- Hangs a load cell under the swivel of a lifting handle, and closes the swivel's bearing space from below.
- Datum: the underside of the handle's 6 mm lid, on the rope's axis. The lid has a 28.3 mm hole.
- Above the lid: a housing with four M5 threads, evenly spaced on a 42 mm circle, reached through the lid. In it, a ball bearing's outer ring, 28 mm across, has its lower face at 12 mm. This ring must be kept in but never clamped.
- The turning spindle's 17 mm head hangs from the bearing down to 6 mm.
- Below: the load cell's top face at −15 mm, with an M12 thread 17 mm deep, secured by a 6 mm nut.
- Room: a cable comes down through the lid in a grommet, whose rim reaches to 28.5 mm from the axis.
- Load: 834 N of pull, 1,320 N in a snag, over a person's hands.
- 150 a year.

One turned piece does both jobs, so the load crosses no extra joint. It is heat-treated 42CrMo4, chosen for reserve in a part that hangs a load near people: 1,320 N on the M12 thread's 84 mm² is only 16 MPa.

A 56 mm flange, 6 mm thick, lies under the lid and stays 0.5 mm clear of the cable's grommet. Four 5.5 mm holes pass the screws into the housing, each with 330 N at worst.

Above it, a 27.9 mm spigot goes through the lid and ends at 11.6 mm. That leaves 0.4 mm under the bearing, so the screws clamp flange, lid and housing but not the ring. A cup, 22 mm wide and 7 mm deep, clears the spindle's head by 2.5 mm around and 1.4 mm below.

The M12 stud reaches to −27 mm, which gives 12 mm of thread in the cell and room for the nut.

The model, in build123d:

```python
"""Upper shaft. Shuts the swivel's bearings in and hangs the load cell on an M12 stud"""

import math
from collections import namedtuple
from build123d import *

Bearing = namedtuple("Bearing", "bore outside width")
Ball = namedtuple("Ball", "bore ring outside width")
CASE_H = 129
LID_T = 6
SWIVEL_Z = CASE_H + LID_T
SWIVEL_H = 30
SWIVEL_BEARING = Ball(12, 17.1, 28, 8)
SWIVEL_LIP = 6
SWIVEL_CIRCLE = 42
THRUST_BEARING = Bearing(12, 26, 9)
THRUST_SHIM = 1
SWIVEL_PLAY = 0.4  # under the 6001, so that the swivel's screws clamp the lid and never the bearings
SWIVEL_TOP = SWIVEL_Z + SWIVEL_H
THRUST_Z = SWIVEL_TOP - SWIVEL_LIP - THRUST_BEARING.width
SWIVEL_SEAT = THRUST_Z - THRUST_SHIM - SWIVEL_BEARING.width
HANGER_T = 6
CELL_Z = 38
CELL_H = 76
Z = Vector(0, 0, 1)
STANDING = (Align.CENTER, Align.CENTER, Align.MIN)
CUT = Mode.SUBTRACT
Drilled = namedtuple("Drilled", "at along d depth tap thread pitch sink ream", defaults=(0, 0, 0, 0, 0))


def drill(holes):
    for h in holes:
        r = (h.ream or h.d) / 2
        mouth = h.tap / 2 or r
        side = [(h.sink / 2, 0), (mouth, h.sink / 2 - mouth)] if h.sink else [(mouth, 0)]
        side += [(mouth, h.thread), (r, h.thread)] if h.tap else []
        section = Face(Wire.make_polygon([(x, 0, z) for x, z in [(0, 0), *side, (r, h.depth), (0, h.depth + 0.6 * r)]]))
        add(Plane(h.at, z_dir=h.along) * Solid.revolve(section, 360, Axis.Z), mode=CUT)


def polar(r, angle):
    return r * math.cos(math.radians(angle)), r * math.sin(math.radians(angle))


def bolt_circle(d, count, start=0):
    return [polar(d / 2, start + 360 * k / count) for k in range(count)]


def outline(points, plane=Plane.XY):
    """A closed sketch through corners (x, y) or rounded corners (x, y, radius)."""
    turning = sum(a[0] * b[1] - a[1] * b[0] for a, b in zip(points, [*points[1:], points[0]]))
    with BuildSketch(plane) as sketch:
        Polygon(*[p[:2] for p in points][::1 if turning > 0 else -1], align=None)
        for x, y, radius in (p for p in points if len(p) == 3):
            fillet(sketch.vertices().sort_by_distance((x, y, 0))[0], radius)
    return sketch.sketch


def half_section(points):
    """A sketch of (radius, z) corners, to be revolved about z."""
    return outline(points, Plane.XZ)


def disc(d, z0, z1, at=((0, 0),), mode=Mode.ADD):
    with Locations(*[(x, y, z0) for x, y in at]):
        Cylinder(d / 2, z1 - z0, align=STANDING, mode=mode)


SWIVEL_SCREWS = bolt_circle(SWIVEL_CIRCLE, 4, 45)
HANGER_TOP, HANGER_TIP = SWIVEL_SEAT - SWIVEL_PLAY - CASE_H, CELL_Z + CELL_H - 12 - CASE_H
HANGER_OUTSIDE = [(4.8, HANGER_TIP), (6, HANGER_TIP + 1.2), (6, -HANGER_T), (28, -HANGER_T), (28, 0), (13.95, 0), (13.95, HANGER_TOP - 0.5), (13.45, HANGER_TOP)]
HANGER_CUP_D, HANGER_CUP = 22, 7
HANGER_HOLES = [Drilled((x, y, -HANGER_T), Z, 5.5, HANGER_T + 1) for x, y in SWIVEL_SCREWS]

with BuildPart() as part:
    revolve(half_section([(0, HANGER_TIP), *HANGER_OUTSIDE, (0, HANGER_TOP)]), Axis.Z)
    disc(HANGER_CUP_D, HANGER_TOP - HANGER_CUP, HANGER_TOP, mode=CUT)
    drill(HANGER_HOLES)

result = part.part
```
